- Load-bearing aluminium panel of a raised floor on a 600 mm grid, with equal panels on all sides. Joints: at most 0.5 mm.
- Datum: grid square's centre, at the level of the pads it stands on.
- Support: only at the corners, each a 35 mm square of pad reaching inward from the grid crossing.
- Tapered lugs on the grid lines, 17 to 35 mm from each crossing, rise 6 mm above the pads. At pad level their sides are 2.75 mm from the line. They must locate the panel within 0.3 mm.
- Ties along the grid lines, 22 mm wide, have screw heads 4.7 mm below the datum.
- A 2 mm covering is glued on top. Room for the panel: 48 mm high.
- Mass: at most 13 kg.
- Load: 4.45 kN on a 25 mm square anywhere; no set, 2.5 mm deflection.
- It lifts straight out. 60,000 a year.

Supported only at its corners, the panel bends both ways, so it needs ribs both ways. At 60,000 a year I die cast it whole in A380.

- **Field:** a 4.5 mm plate on ribs 44 mm apart, 43 mm high overall. Ribs have 1.5 degrees of draft a side.
- **Edge:** a 4 mm rib and a wall cast 5.5 mm thick form a double beam, since a load at mid-edge has ribs on one side only. I estimate 113 MPa and 1.6 mm there, to be tested.
- **Feet:** only the corners reach the pads, as hollow 32 mm squares; everything else stays at least 4 mm higher. Milled 594.3 mm across, +0.1/-0, from a body cast 594.9 mm, they stand at most 0.1 mm from the lugs. The milling goes 7 mm up, past the tops of the lugs, because the cast wall would clear them by only 0.2 mm, less than a casting this wide may vary.
- **Lip:** 599.8 mm square, leaving a 0.2 mm joint when the panels are centred. A 0.5 mm chamfer beneath leads it in. The play at the lugs lets two neighbours drift apart: with feet 594 mm across, 0.25 mm at each lug would open their joint to 0.7 mm, or 0.8 mm with lips 0.1 mm undersize. With 0.1 mm at each lug it opens to 0.4 mm, or 0.5 mm with such lips, which just keeps the limit.

Bosses at every second rib crossing let ejectors push evenly. The top is skimmed first; feet and edges are milled from it, so neighbouring panels sit flush.

CAD program (CadQuery, mm):

```python
"""Panel. Its origin is the middle of the plane of the feet."""

from math import radians, tan
import cadquery as cq

GRID = 600  # EN 12825 floor module
PANEL = GRID - 0.2  # +0/-0.1, which leaves a joint to the next panel
PANEL_H = 43
PLATE_T = 4.5
LIP_T, LIP_R, LIP_CORNER_R, LIP_LEAD = 6, 0.8, 0.8, 0.5
FEET = 594.3  # +0.1/-0, which leaves at most 0.1 mm of play at each lug
MILLED_H = 7  # past the tops of the lugs
FOOT_H, FOOT_STOCK, CORNER_R = 4, 0.3, 5
BODY = FEET + 2 * FOOT_STOCK
RIB_PITCH, RIB_DRAFT, WALL_DRAFT = 44, 1.5, 0.8
RIBS = (2.5, 2, 2, 2.5, 3.5, 3.5, 4, 5.5)
EDGE_RIB, WALL = 6, 7
LOW_BAYS, LOW_RIB_Z = ((1, 3), (3, 6)), 14  # between these ribs, the edge beam's cross ribs are lower
CELL_R, ROOT_R = 2.2, 1
EJECTOR_D, EJECTOR_IN = 6, 4.2
CROSSING_D = 8  # ejector bosses at every second crossing of the ribs
PAD = 70
FOOT_FROM = (GRID - PAD) / 2  # each foot covers a quarter of a pad


def lean(height, angle):
    return height * tan(radians(angle))


def rounded(size, radius):
    """A square with rounded corners."""
    return cq.Sketch().rect(size, size).vertices().fillet(radius).reset()


def flared(size, radius, height, angle):
    """A rounded square, raised with sides that lean outward."""
    out = lean(height, angle)
    top = rounded(size + 2 * out, radius + out).moved(cq.Location(cq.Vector(0, 0, height)))
    return cq.Workplane("XY").placeSketch(rounded(size, radius), top).loft(ruled=True)


def opening(first, last):
    """The width and middle of the gap between two ribs."""
    inner_faces = [k * RIB_PITCH - RIBS[k] / 2 for k in range(EDGE_RIB)] + [FOOT_FROM, BODY / 2 - RIBS[WALL]]
    start, end = inner_faces[first] + RIBS[first], inner_faces[last]
    return end - start, (start + end) / 2


def cells(bays):
    """Openings in one quarter of the panel, each between two pairs of ribs."""
    sketch = cq.Sketch()
    for across, along in bays:
        (width, x), (length, y) = opening(*across), opening(*along)
        sketch = sketch.push([(x, y)]).rect(width, length).reset()
    return sketch.vertices().fillet(CELL_R).reset()


machined = True

depth, wall_h = PANEL_H - PLATE_T, PANEL_H - LIP_T
beam = (EDGE_RIB, WALL)
outer, inner = BODY / 2 - EJECTOR_IN, FOOT_FROM + EJECTOR_IN
low = [(k * RIB_PITCH, (outer + inner) / 2) for a, b in LOW_BAYS for k in range(a + 1, b)]
bosses = [(EJECTOR_D, 0, [(outer, inner), (inner, outer)]),  # in the feet
          (EJECTOR_D, LOW_RIB_Z - 1, low + [(y, x) for x, y in low]),  # on the low ribs of the edge beam
          (CROSSING_D, FOOT_H, [(i * RIB_PITCH, j * RIB_PITCH)
                                for i in range(EDGE_RIB) for j in range(EDGE_RIB) if (i + j) % 2 == 0])]

bays = [(k, k + 1) for k in range(WALL)]
pockets = (
    cq.Workplane("XY")
    .placeSketch(cells([(across, along) for across in bays for along in bays]))
    .extrude(depth, taper=RIB_DRAFT)
    .faces(">Z").edges().fillet(ROOT_R)
)

panel = (
    cq.Workplane("XY", origin=(0, 0, wall_h))
    .placeSketch(rounded(PANEL, LIP_CORNER_R))
    .extrude(LIP_T)
    .faces("<Z").edges().chamfer(LIP_LEAD)
)
panel = panel.union(flared(BODY, CORNER_R, wall_h, WALL_DRAFT))
reach = BODY / 2 + lean(wall_h, WALL_DRAFT) + 0.2
panel = panel.edges(
    cq.selectors.BoxSelector((-reach, -reach, wall_h - 0.1), (reach, reach, wall_h + 0.1), boundingbox=True)
).fillet(LIP_R)

# only the corners reach down, as feet
a, b = FOOT_FROM, GRID
panel = panel.cut(
    cq.Workplane("XY")
    .polyline([(b, -a), (b, a), (a, a), (a, b), (-a, b), (-a, a),
               (-b, a), (-b, -a), (-a, -a), (-a, -b), (a, -b), (a, -a)])
    .close()
    .extrude(FOOT_H, taper=RIB_DRAFT)
)
if machined:
    # the band that the lugs locate
    feet = cq.Workplane("XY").placeSketch(rounded(FEET, CORNER_R - FOOT_STOCK)).extrude(MILLED_H)
    panel = panel.cut(cq.Workplane("XY").rect(GRID, GRID).extrude(MILLED_H).cut(feet))

panel = panel.cut(pockets)
panel = panel.cut(
    cq.Workplane("XY")
    .placeSketch(cells([(bay, beam) for bay in LOW_BAYS] + [(beam, bay) for bay in LOW_BAYS]))
    .extrude(LOW_RIB_Z, taper=RIB_DRAFT)
)
for d, z, places in bosses:
    cone = cq.Solid.makeCone(d / 2, d / 2 + lean(depth - z, WALL_DRAFT), depth - z + 1)
    panel = panel.union(
        cq.Workplane("XY", origin=(0, 0, z))
        .pushPoints(places)
        .eachpoint(lambda loc: cone.moved(loc), useLocalCoordinates=True)
    )

quarter = panel.intersect(cq.Workplane("XY").box(GRID, GRID, GRID, centered=(False, False, True)))
result = quarter.mirror("YZ", union=True).mirror("XZ", union=True)
```
